This sheet is the floor of a cup store and the only thing that ties the store's shell to the tower. We need 100 a year.

Datum: the tower's axis at counter level, x right, y back. The shell measures 322 x 392 inside, with 41 mm corners, and will be welded to the sheet's edge. Four posts end at z = 416, with M4 threads at x = -110 and 110, y = -181 and 181.

These pass through the sheet:
- four cup tubes, 100 across, at x = -88 and 88, y = -90 and 90
- four motors, 22 across, at x = -69 and 69, y = -31.5 and 31.5, up to z = 443
- lamp leads at (70, 0), in a bush for a 24 mm hole

A 100 N sideways push may come at the shell's top, z = 960. The place is dry.

The push gives 100 x 0.544 = 54 N m at this level. Across the 220 mm between posts that is 250 N on a pair. The posts stand only 15 mm from the sheet's welded front and rear edges, so I expect 1.5 mm DC01 to carry it there; a push test has to confirm that. It is laser-cut flat, without bends, and coated with the shell.

The outline fills the shell. Tube holes are 102 mm, so each tube is steadied with 1 mm all round and still lifts out.

Each motor stands so close to its tube that a round 25 mm hole would break into the tube's hole by 2 mm and leave two sharp horns. I run the motor's opening into the tube's hole as a slot 25 wide.

Post holes are 5.5 mm for M4, which lets the welded shell settle on its posts. A 24 mm hole takes the leads' bush.

The part in FreeCAD (millimetres):

```python
"""Head floor. Its underside is at z = 0 here, which is 416 above the counter."""

from math import cos, radians, sin
import FreeCAD as App
import Part
from FreeCAD import Vector

THIN_T = 1.5
TOWER_X = 165
TOWER_Y = 200
TOWER_R = 45
HEAD_T = 4  # wall of the shell; the sheet lies inside it
TUBES = [(x, y) for y in (-90, 90) for x in (-88, 88)]
TUBE_D = 100
RING_TEETH, CAM_TEETH, CAMS = 105, 18, 5  # module 1
CAM_R = (RING_TEETH + CAM_TEETH) / 2
HEAD_POSTS = [(x, y) for x in (-110, 110) for y in (-181, 181)]
DROPPER_MOTOR = (22, 72)
JUNCTION_AT = (70, 0)
WALL_WAY_D = 24
CLEAR = {2: 2.4, 2.5: 2.9, 3: 3.4, 4: 4.5, 5: 5.5, 6: 6.6, 8: 9}


def polar(r, angle, centre=(0, 0)):
    return centre[0] + r * cos(radians(angle)), centre[1] + r * sin(radians(angle))


def holes(d, points):
    return [Part.makeCylinder(d / 2, THIN_T, Vector(x, y, 0)) for x, y in points]


def slot(d, travel, point, angle):
    r, h = d / 2, travel / 2
    wire = Part.Wire([
        Part.LineSegment(Vector(-h, -r, 0), Vector(h, -r, 0)).toShape(),
        Part.Arc(Vector(h, -r, 0), Vector(h + r, 0, 0), Vector(h, r, 0)).toShape(),
        Part.LineSegment(Vector(h, r, 0), Vector(-h, r, 0)).toShape(),
        Part.Arc(Vector(-h, r, 0), Vector(-h - r, 0, 0), Vector(-h, -r, 0)).toShape(),
    ])
    solid = Part.Face(wire).extrude(Vector(0, 0, THIN_T))
    solid.Placement = App.Placement(Vector(point[0], point[1], 0), App.Rotation(Vector(0, 0, 1), angle))
    return solid


def cam_angles(tube):
    """Directions from a tube's axis to the cams under it that release its cups; the motor stands over the first."""
    outward, turn = (0 if tube[0] > 0 else 180), (1 if tube[0] * tube[1] > 0 else -1)
    return [outward + turn * (252 + 360 * k / CAMS) for k in range(CAMS)]


x, y = TOWER_X - HEAD_T, TOWER_Y - HEAD_T
floor = Part.makeBox(2 * x, 2 * y, THIN_T, Vector(-x, -y, 0))
corners = [e for e in floor.Edges if e.BoundBox.ZLength > THIN_T / 2]
floor = floor.makeFillet(TOWER_R - HEAD_T, corners)

cuts = holes(TUBE_D + 2, TUBES)
for tube in TUBES:  # each tube's motor stands up through the floor, between the tubes
    angle = cam_angles(tube)[0]
    cuts.append(slot(DROPPER_MOTOR[0] + 3, 20, polar(CAM_R - 10, angle, tube), angle))
cuts += holes(CLEAR[5], HEAD_POSTS)
cuts += holes(WALL_WAY_D, [JUNCTION_AT])  # way of the light bars' leads

result = floor.cut(cuts).removeSplitter()
Part.show(result)
```
